Needed: the front closure of a press cylinder, 200 a year. It screws into the tube, clamps the mounting flange, centres the cylinder in the press frame and holds the ram's guide. Measure z forward from the tube's end.

- Tube: M95 x 2 thread from z = -23 to 0; an annular grease space, 96 mm in diameter, from -31 to -23; 88 mm honed bore behind -34. An M6 set screw through its underside at z = -27 bears on this piece and locks it.
- Flange: 96 mm bore to z = 10, then a 105 mm seat to z = 18. Clamp it with 31 kN (400 N m).
- Frame: 105 H7 bore from z = 18, at least 4 mm deep.
- To be held inside: a bronze sleeve, 73 x 68 mm, its middle at z = -27; a 75 x 7 mm wiper at the front; an 82 mm bumper with a snap bead, its front face at z = -61.
- An 84 x 2.5 mm O-ring seals the tube's bore.
- Loads: 25 kN along the axis, 1.6 kN sideways on the sleeve.

Ram, tube and frame are centred on one another by this piece, so concentricity leads. It is turned from C45, then the sleeve seat, the 87.95 mm spigot and the 104.94 mm mounting pilot are ground in one holding. Undercuts 2 mm wide let the wheel run out at the sleeve's shoulder and the spigot's end.

The thread has about 21 mm engaged. Clamp and thrust together give 56,000 / (π × 93 × 21 × 0.8) = 11 MPa in shear. The thinnest section between thread and head, 92 outside and 73.6 inside, sees at most 23 MPa.

Where the thread stops is not controlled. The tube's grease space runs all round, so of two opposite 3 mm holes at z = -27 at least one is fed at any angle; the set screw can cover only the other.

The head has four 6 mm holes on a 90 mm circle for a pin socket. Ahead of the sleeve the bore narrows to 68 mm. That makes a shoulder for pressing, yet leaves the sleeve's end open to a drift once the wiper is out.

The part in OpenSCAD (millimetres):

```openscad
// Guide housing. It may stop at any angle: the tube's gallery feeds its grease holes all round.

$fn = 192;
eps = 0.01;

// play of the ground spigot in the tube, and of the ground pilot in the frame
SLIP = 0.03;
SPIGOT_PLAY = 0.06;
EDGE = 0.5;
LEAD_IN = 1;
// run-out for the grinding wheel, on the diameter and along it
UNDERCUT = 0.6;
UNDERCUT_W = 2;
THREAD_CHAMFER = 1.5;
RELIEF_W = 5;
RELIEF_DEPTH = 1.5;
O_GROOVE_D = 84;
O_GROOVE_W = 3.3;
STROKE = 200;
OVERTRAVEL = 2;
RING_L = 18;  // the bearing housing's bright flange
TUBE_L = 436;
TUBE_X = RING_L;
FLANGE_X = RING_L + TUBE_L;
BORE = 88;
NOSE_THREAD = 95;  // M95 x 2
NOSE_THREAD_L = 23;
GALLERY_W = 8;
GALLERY_Z = TUBE_L - NOSE_THREAD_L - GALLERY_W;
NIPPLE_X = TUBE_X + GALLERY_Z + GALLERY_W / 2;
GREASE_WAY = 3;
HOUSING_END_X = 68;
REAR_BUMPER_L = 13;
FRONT_BUMPER_D = 82;
FRONT_BUMPER_L = 9;
BUMPER_SUNK = 3;
BEAD_GROOVE = 0.6;
BEAD_GROOVE_W = 1.5;
NUT_FLANGE_T = 12;
NUT_X = HOUSING_END_X - BUMPER_SUNK + REAR_BUMPER_L + OVERTRAVEL;
CARRIER_X = NUT_X + NUT_FLANGE_T;
RAM_SEAT_Z = 55;
RAM_COLLAR_L = 10;
RAM_NUT_L = 25;
RAM_NUT_X = CARRIER_X + RAM_SEAT_Z + RAM_COLLAR_L;
FLANGE_T = 18;
PILOT_D = 105;
PILOT_L = 4;
HEAD_Z = 10;
// for a four-pin socket; 400 N m clamp with 31 kN
SPANNER_HOLE = 6;
SPANNER_DEPTH = 6;
SPANNER_CIRCLE = 90;
SPANNER_ANGLES = [45:90:315];
SPIGOT_L = FLANGE_X - (RAM_NUT_X + RAM_NUT_L + STROKE + OVERTRAVEL + FRONT_BUMPER_L - BUMPER_SUNK);
// bronze; 0.4 MPa under a 50 kg tool at full stroke
SLEEVE_D = 73;
SLEEVE_L = 68;
SLEEVE_Z = BUMPER_SUNK - SPIGOT_L;
SPIGOT_SWELL = 0.02;
SPIGOT_D = BORE - SLIP - SPIGOT_SWELL;
GUIDE_THROAT = 68;
WIPER_D = 75;
WIPER_W = 7;
GUIDE_END = FLANGE_T + PILOT_L;

// turned profiles: [diameter, z, chamfer]
GUIDE_OUTSIDE = [
    [SPIGOT_D, -SPIGOT_L, LEAD_IN],
    [SPIGOT_D, -NOSE_THREAD_L],
    [NOSE_THREAD, -NOSE_THREAD_L, THREAD_CHAMFER],
    [NOSE_THREAD, HEAD_Z],
    [PILOT_D - SPIGOT_PLAY, HEAD_Z, EDGE],
    [PILOT_D - SPIGOT_PLAY, GUIDE_END, EDGE]
];
GUIDE_SEAT = [
    [FRONT_BUMPER_D, -SPIGOT_L, EDGE],
    [FRONT_BUMPER_D, SLEEVE_Z],
    [SLEEVE_D, SLEEVE_Z, LEAD_IN],
    [SLEEVE_D, SLEEVE_Z + SLEEVE_L],
    [GUIDE_THROAT, SLEEVE_Z + SLEEVE_L]
];
GUIDE_RECESS = [
    [GUIDE_THROAT, GUIDE_END - WIPER_W],
    [WIPER_D, GUIDE_END - WIPER_W],
    [WIPER_D, GUIDE_END, EDGE]
];

// grooves: [mouth diameter, floor diameter, z, width]
GUIDE_RELIEF = [NOSE_THREAD, NOSE_THREAD - 2 * RELIEF_DEPTH, HEAD_Z - RELIEF_W, RELIEF_W];
GUIDE_O_GROOVE = [BORE, O_GROOVE_D, 8 - SPIGOT_L, O_GROOVE_W];
GUIDE_BEAD_GROOVE = [FRONT_BUMPER_D, FRONT_BUMPER_D + 2 * BEAD_GROOVE, SLEEVE_Z - BEAD_GROOVE_W, BEAD_GROOVE_W];
GUIDE_UNDERCUT = [SLEEVE_D, SLEEVE_D + UNDERCUT, SLEEVE_Z + SLEEVE_L - UNDERCUT_W, UNDERCUT_W];
GUIDE_SPIGOT_UNDERCUT = [BORE, BORE - UNDERCUT, -NOSE_THREAD_L - UNDERCUT_W, UNDERCUT_W];

function toward(from, to, distance) = from + (to - from) * distance / norm(to - from);

function reversed(list) = [for (i = [len(list) - 1:-1:0]) list[i]];

// A turned profile as [radius, z] points, with its chamfers cut.
function contour(profile, inside = false) =
    let (
        points = [for (corner = profile) [corner[0] / 2, corner[1]]],
        face = [inside ? 1 : -1, 0],
        last = len(points) - 1
    )
    [for (i = [0:last])
        let (
            p = points[i],
            before = i == 0 ? p + face : points[i - 1],
            after = i == last ? p + face : points[i + 1]
        )
        each len(profile[i]) == 2
            ? [p]
            : [toward(p, before, profile[i][2]), toward(p, after, profile[i][2])]
    ];

// The half section of a turned piece.
module half_section(outside, inside) {
    polygon(concat(contour(outside), reversed(contour(inside, true))));
}

module groove_section(groove) {
    mouth = groove[0];
    bottom = groove[1];
    clear = mouth + sign(mouth - bottom);
    translate([min(clear, bottom) / 2, groove[2]])
        square([abs(clear - bottom) / 2, groove[3]]);
}

// A blind hole down from z = 0.
module drilled(d, depth) {
    rotate_extrude()
        polygon([
            [0, -depth - 0.3 * d],  // the drill's point
            [d / 2, -depth],
            [d / 2, eps],
            [0, eps]
        ]);
}

module housing() {
    difference() {
        rotate_extrude()
            difference() {
                half_section(GUIDE_OUTSIDE, concat(GUIDE_SEAT, GUIDE_RECESS));
                for (groove = [GUIDE_RELIEF, GUIDE_O_GROOVE, GUIDE_BEAD_GROOVE, GUIDE_UNDERCUT, GUIDE_SPIGOT_UNDERCUT])
                    groove_section(groove);
            }

        for (a = SPANNER_ANGLES)
            rotate([0, 0, a])
                translate([SPANNER_CIRCLE / 2, 0, GUIDE_END])
                    drilled(SPANNER_HOLE, SPANNER_DEPTH);

        // grease holes, through both walls
        translate([0, 0, NIPPLE_X - FLANGE_X])
            rotate([0, 90, 0])
                cylinder(d = GREASE_WAY, h = BORE + 2 * eps, center = true);
    }
}

housing();
```
